- Keeps a long torsion spring from buckling inside a net roller, over the stretch between its two end arbors.
- Axle through the middle: 4 mm steel.
- Arbors: 13 mm across at the root, tapering to 12.5 mm at the end, with their ends 94.4 mm apart. One stands still; the other turns up to 10 turns each way in use.
- Spring: 0.8 mm wire. Its bore is 14.5 mm at rest and closes to 13.6 mm at full pull, when the coils also slide lengthwise.
- At assembly the spring is slid over this piece. Its end is turned inward and reaches to 3.8 mm from the axis.
- No lubrication, dry rooms.
- 400,000 a year, at the lowest cost.

One constant section can do this job, so the core is extruded and sawn to length, with no mould. HDPE is slippery enough for the coils to slide on it dry.

Six fins, 1 mm thick, reach 13 mm across, the same as the arbors at their roots. At the arbors' ends the spring finds a step of about 0.2 mm, which is less than the 0.4 mm radius of its round wire, so the coils slide over it. That leaves 0.3 mm all round when the bore has closed to 13.6 mm. A solid rod of that size would block the spring's inturned end. Here the end passes between two fins, over a hub of only 6.3 mm.

The 4.3 mm bore lets the core turn freely on the axle. At 93.6 mm long it has 0.8 mm of end play, so it does not rub hard between the fixed arbor and the turning one.

CAD program (OpenSCAD, mm):

```openscad
// Spring core.

$fn = 96;

PLAY = 0.3;
ROD_D = 4;
ARBOR_D = 13;
// carries the coil from arbor to arbor; a tang passes between two fins
FINS = 6;
FIN_T = 1;
CORE_L = 93.6;

bore = (ROD_D + PLAY) / 2;

module slot(length, width) {
    hull()
        for (side = [-1, 1])
            translate([side * (length - width) / 2, 0])
                circle(d = width);
}

// rounds the inner corners only
module fillet(r) {
    offset(r = -r)
        offset(delta = r)
            children();
}

linear_extrude(height = CORE_L)
    difference() {
        fillet(FIN_T / 2) {
            circle(r = bore + FIN_T);
            for (i = [0 : FINS / 2 - 1])
                rotate(i * 360 / FINS)
                    slot(ARBOR_D, FIN_T);
        }
        circle(r = bore);
    }
```
